- Sits between a quadcopter's flat underside and a 200 g battery, so that the battery can't slide or rub on screws. A strap holds the battery up.
- Datum: middle of the underside, x forward.
- Four screw heads, 5.7 mm across and 1.65 mm high, at (±15.25, ±15.25). They must stay reachable with a key.
- Four screw tips, 1 mm proud, at (23, ±23) and (−27, ±25.5).
- Four 6 mm access holes at (±10, ±10) must stay open.
- The underside is 36 mm wide at its waist. Bays in its front and rear edges leave it 34 mm long at the middle, from x = −17 to x = 17.
- Damp grass, outdoors. One per craft, 150 a year.

Rubber gives the friction, and its thickness keeps the battery off the metal. At 3 mm the pad stands 1.35 mm beyond the screw heads and 2 mm beyond the tips, which leaves something for it to squash. EPDM stands up to water and sun.

The pad is 32 × 34 mm, inside the 34 mm between the bays and the 36 mm waist. The screw heads and access holes lie on the same diagonals, so one notch of 7 mm width at each corner clears both, with 0.65 mm round a head. What remains is a broad cross over the middle of the battery. The outer corners are rounded to 1.5 mm, so that they don't peel.

It is laser-cut from self-adhesive sheet with the liner on, and needs no other fixing.

The model, in build123d:

```python
"""Grip pad. z = 0 is the face toward the battery; the quadcopter's underside, the brief's datum, is at z = 3."""

from math import hypot
from build123d import *

STACK_SMALL = 20  # pitch of the access holes
GRIP_PAD, GRIP_PAD_T, GRIP_PAD_R = (32, 34), 3, 1.5  # holds the battery against sliding, and off the screws' heads and tips
GRIP_NOTCH_W = 7  # round the screws' heads and the access holes


def both(*points):
    """Each point, and its twin on the right side."""
    return [(x, side * y) for x, y in points for side in (1, -1)]


def square(pitch):
    return both((pitch / 2, pitch / 2), (-pitch / 2, pitch / 2))


with BuildPart() as piece:
    with BuildSketch() as outline:
        Rectangle(*GRIP_PAD)
        for x, y in square(STACK_SMALL):
            SlotCenterPoint((2 * x, 2 * y), (x, y), GRIP_NOTCH_W, mode=Mode.SUBTRACT)
        fillet([corner for corner in outline.vertices() if hypot(corner.X, corner.Y) > STACK_SMALL - GRIP_NOTCH_W / 2], GRIP_PAD_R)
    extrude(amount=GRIP_PAD_T)

result = piece.part
```
